Each end of a pneumatic gripper has a jaw that carries a finger, and 2,000 are needed a year. Millimetres from the centre of its back; x right, z up, depth outward.

- Two 9.495 shafts are held here, with #10-32 threads in their ends: a plain one at (-17.78, -11.43), and a toothed one at (17.78, 11.43) whose end, 8.6 across for 1.8 and then coned out to full size over 0.8, has a flat 3.3 from its axis, facing down.
- A piston rod on the centre ends 3 deep, 7.2 across with level flats 5.8 apart and a #8-32 thread.
- The opposite jaw's 9.5 shafts pass at (17.78, -11.43) and (-17.78, 11.43), to 16.9 deep.
- Finger face: #10-32 at (±21, 0) and (0, ±11.43); 4.76 dowels at (±12.7, 0).
- Sensor target: #4-40 on top, x -22.4, 2.85 and 9.2 deep.
- Loads: 28 N m from the finger, or 445 N sideways.
- Room: 60 wide, 45 high, 25 deep.

The finger's 28 N m goes into two shafts, 14 N m each, so the seats decide the jaw. They are 12.5 mm deep with 0.005 mm of play: tight enough for the moment, yet the shafts still come out. Peak pressure is about 95 MPa on the toothed shaft, which 6061-T6 carries at a third of steel's weight.

The jaw is 18.4 mm thick. Behind the seats that leaves 5.9 mm, enough for a 3 mm counterbore and 2.9 mm under a low screw head. Both seats are bored in one set-up, so the shafts stand parallel.

A flat in the last 1.6 mm of one seat lets the toothed shaft go home only with its teeth facing down. The rod's pocket has 0.15 mm of room at each flat, so the rod can centre itself in its seals. The passing shafts get 10.3 mm holes. The block is milled from bar and anodised with both shaft seats plugged: a coat of 0.01 mm would narrow them by about 0.01 mm, twice their play.

The model, in build123d:

```python
"""Jaw."""

import math
from collections import namedtuple
from build123d import *

INCH = 25.4
Thread = namedtuple("Thread", "name major pitch drill")
NO_10 = Thread("10-32", 0.190 * INCH, INCH / 32, 4.0)
NO_8 = Thread("8-32", 0.164 * INCH, INCH / 32, 3.4)
NO_4 = Thread("4-40", 0.112 * INCH, INCH / 40, 2.2)
Tapped = namedtuple("Tapped", "thread full drilled mouth")
Reamed = namedtuple("Reamed", "d drill depth drilled mouth")
TAP_LEAD = 1.5  # pitches by which a bottoming tap runs past the full thread
DRILL_ANGLE = 118
SEAL_LEAD_R = 1
EDGE, MOUTH = 0.2, 0.3  # broken edges; chamfer at a seat's mouth
WIDTH, HEIGHT = 2 * INCH, 1.5 * INCH
JAW_T = 18.4
SHAFT_X, SHAFT_Z = 0.7 * INCH, 0.45 * INCH
SHAFT_D = 3 / 8 * INCH - 0.03
TANG_FLAT = 3.3
ROD_FLAT = 2.9
TARGET_HOLE, TARGET_X, TARGET_PITCH = Tapped(NO_4, 3.5, 5.5, 3.6), -22.4, INCH / 4  # they run out into a shaft's way: 3.5 of screw at most
MOUNT_DOWEL = Reamed(3 / 16 * INCH + 0.02, 4.5, 4.6, 5.2, 5.1)
FINGER_HOLE, FINGER_X = Tapped(NO_10, 9.5, 12, 5.3), 21
FINGER_DOWEL, FINGER_DOWEL_X = MOUNT_DOWEL._replace(depth=8, drilled=9), 0.5 * INCH
PASS_D = 10.3  # the other jaw's shafts pass here
SEAT_PLAY, SEAT_DEPTH = 0.005, 12.5
SEAT_D = SHAFT_D + SEAT_PLAY
SHAFT_KEY, SHAFT_KEY_DEPTH = (9.4, TANG_FLAT + SEAT_PLAY), 1.6
ROD_KEY, ROD_KEY_DEPTH, ROD_KEY_LEAD = (8, ROD_FLAT + 0.15, -ROD_FLAT - 0.15), 3, 1
KEY_R = 1.6
Screw = namedtuple("Screw", "thread length head_d head_h key socket hole cbore_d cbore_depth")
SHAFT_SCREW = Screw(NO_10, 3 / 8 * INCH, 7.9, 2.5, 3 / 32 * INCH, 1.8, 5.1, 9, 3)  # ASME B18.3 low head
ROD_SCREW = Screw(NO_8, INCH / 2, 6.9, 4.2, 9 / 64 * INCH, 2.2, 4.5, 8, 10.4)  # ASME B18.3
DRILL_POINT = 0.5 / math.tan(math.radians(DRILL_ANGLE / 2))  # times the diameter
SHAFT_POINTS = [(-SHAFT_X, -SHAFT_Z), (SHAFT_X, -SHAFT_Z), (SHAFT_X, SHAFT_Z), (-SHAFT_X, SHAFT_Z)]
JAW_BACK = Plane((0, 0, 0), (1, 0, 0), (0, 1, 0))
JAW_FACE = Plane((0, -JAW_T, 0), (1, 0, 0), (0, -1, 0))
JAW_TOP = Plane((0, -JAW_T / 2, HEIGHT / 2), (1, 0, 0), (0, 0, 1))
RISING, FALLING = SHAFT_POINTS[::2], SHAFT_POINTS[1::2]  # the diagonals, which change places from face to back
RACK_SEAT, PLAIN_SEAT = FALLING
FINGER_POINTS = [(-FINGER_X, 0), (0, -SHAFT_Z), (FINGER_X, 0), (0, SHAFT_Z)]
FINGER_DOWEL_POINTS = [(-FINGER_DOWEL_X, 0), (FINGER_DOWEL_X, 0)]
TARGET_POINTS = [(TARGET_X, 0), (TARGET_X, TARGET_PITCH)]


def half_section(rows, rounded=()):
    """Half the section of a round shape about Z, from rows of (diameter, z). The rounded ones get a radius; the jaw has none."""
    with BuildSketch(Plane.XZ) as section:
        Polygon(*[(d / 2, z) for d, z in rows], align=None)
        for d, z in rounded:
            fillet(section.vertices().sort_by_distance((d / 2, z))[0], SEAL_LEAD_R)
    return section.sketch


def bore(face, points, rows, rounded=()):
    """Cuts a stepped hole, given as rows of (diameter, depth), at each point of a face."""
    closed = [(0, 0), *rows] + ([(0, rows[-1][1])] if rows[-1][0] else [])
    with BuildPart(mode=Mode.PRIVATE) as cutter:
        revolve(half_section([(d, -depth) for d, depth in closed], [(d, -depth) for d, depth in rounded]), Axis.Z)
    with Locations(face), Locations(*points):
        add(cutter.part, mode=Mode.SUBTRACT)


def mouth(d, width, slope=1, at=0):
    return [(d + 2 * width, at), (d, at + width * slope)]


def drilled(d, depth):
    return [(d, depth), (0, depth + DRILL_POINT * d)]


def tap_depth(hole):
    return hole.full + TAP_LEAD * hole.thread.pitch


def tapped(hole, slope=1):
    d, core, depth = hole.thread.major, hole.thread.drill, tap_depth(hole)
    return [*mouth(d, (hole.mouth - d) / 2, slope), (d, depth), (core, depth), *drilled(core, hole.drilled)]


def reamed(hole, flat=False):
    floor = [(hole.drill, hole.drilled)] if flat else drilled(hole.drill, hole.drilled)
    return [*mouth(hole.d, (hole.mouth - hole.d) / 2), (hole.d, hole.depth), (hole.drill, hole.depth), *floor]


def key_outline(d, *flats):
    """A round pocket with a flat at each of these heights."""
    with BuildSketch() as key:
        Circle(d / 2)
        with Locations(*[(0, y + math.copysign(d / 2, y)) for y in flats]):
            Rectangle(2 * d, d, mode=Mode.SUBTRACT)
        fillet([v for v in key.vertices() if abs(v.Y) > d / 4], KEY_R)
    return key.sketch


with BuildPart() as jaw:
    Box(WIDTH, JAW_T, HEIGHT, align=(Align.CENTER, Align.MAX, Align.CENTER))
    chamfer(jaw.edges(), EDGE)
    # Key for the piston rod, with its lead-in
    extrude(JAW_BACK * key_outline(*ROD_KEY), -ROD_KEY_DEPTH, mode=Mode.SUBTRACT)
    chamfer(jaw.faces().sort_by(Axis.Y)[-1].inner_wires()[0].edges(), ROD_KEY_LEAD)
    # Shaft seats; only the toothed shaft goes home in the keyed one, and only with its teeth facing down
    for point, depth in ((PLAIN_SEAT, SEAT_DEPTH), (RACK_SEAT, SEAT_DEPTH - SHAFT_KEY_DEPTH)):
        bore(JAW_BACK, [point], [*mouth(SEAT_D, MOUTH), (SEAT_D, depth)])
    extrude(JAW_BACK.offset(-SEAT_DEPTH) * Pos(*RACK_SEAT) * key_outline(*SHAFT_KEY), SHAFT_KEY_DEPTH, mode=Mode.SUBTRACT)
    for screw, points in ((SHAFT_SCREW, RISING), (ROD_SCREW, [(0, 0)])):
        bore(JAW_FACE, points, [(screw.cbore_d, 0), (screw.cbore_d, screw.cbore_depth), (screw.hole, screw.cbore_depth), (screw.hole, JAW_T)])
    # Ways for the other jaw's shafts
    bore(JAW_FACE, FALLING, [(PASS_D, 0), (PASS_D, JAW_T - MOUTH), (PASS_D + 2 * MOUTH, JAW_T)])
    bore(JAW_FACE, FINGER_POINTS, tapped(FINGER_HOLE))
    bore(JAW_FACE, FINGER_DOWEL_POINTS, reamed(FINGER_DOWEL))
    bore(JAW_TOP, TARGET_POINTS, tapped(TARGET_HOLE))

result = jaw.part
```
